A toothed pulley, 56 mm wide with a 20 mm bore, sits on a gearbox shaft that fills only the inner 36 mm of it. The two belt spans pull it sideways with 2,600 N in total. We want its outer end supported as well, by a 6202 bearing (15 × 35 × 11 mm) in a fixed bridge.

Design the piece that joins pulley and bearing. From the pulley's outer face, the bearing's inner side lies 2 mm out. The shaft's end has an M6 thread 16 mm deep, and one screw from outside, with an 18 mm washer under its head, should hold pulley and bearing on the shaft. About 1.45 kN reaches the bearing. It turns with the pulley at up to 1,200 rpm. Each robot has two such drives, so 600 a year.

Two seats on one axis call for a turned part, with the shank made in one chucking and the bearing seat in a second.

The shank is 20.05 mm for a press fit in the pulley and 18 mm long. The bore has 20 mm free, so 2 mm remains before the gearbox shaft. The screw can therefore pull the pulley home without the stub touching the shaft first. A 28 mm collar bears on the pulley's face.

The collar steps down to 19 mm just under the bearing, so that only the inner ring is touched. The seat is 15.01 mm and as long as the bearing, 11 mm. A 6.6 mm hole runs right through for the M6 screw.

The weakest place is the root of the bearing seat: 1,450 N × 5.5 mm on a 15 mm section with that hole gives about 25 MPa. It reverses every turn, but is low for C45. Blackening protects it without building up the fits.

The part in CadQuery (millimetres):

```python
"""Pulley stub. Carries the pulley's outer end in the bridge, so that the belt does not hang on the gearbox shaft alone."""

import cadquery as cq

CLEAR = {3: 3.4, 4: 4.5, 5: 5.5, 6: 6.6, 8: 9, 12: 13.5}
LEAD_IN = 0.5
PRESS = 0.05
GEAR_SHAFT = 20
WHEEL_Z = 2
IDLER_BEARING = (15, 35, 11)
STUB_SHANK = 18
STUB_COLLAR = 28


def stub_profile():
    """Shank for the pulley's bore, collar, a shoulder for the inner ring, and the bearing's seat; z = 0 is the pulley's end."""
    r, shank, bore, c = IDLER_BEARING[0] / 2 + 0.005, (GEAR_SHAFT + PRESS) / 2, CLEAR[6] / 2, LEAD_IN
    top = WHEEL_Z + IDLER_BEARING[2]
    collar = [(STUB_COLLAR / 2, 0), (STUB_COLLAR / 2, WHEEL_Z - c), (r + 2, WHEEL_Z - c), (r + 2, WHEEL_Z)]
    return [(bore, -STUB_SHANK), (shank - c, -STUB_SHANK), (shank, 1 - STUB_SHANK), (shank, 0), *collar, (r, WHEEL_Z), (r, top - c), (r - c, top), (bore, top)]


stub = cq.Workplane("XZ").polyline(stub_profile()).close().revolve(360, (0, 0, 0), (0, 1, 0))

result = stub
```
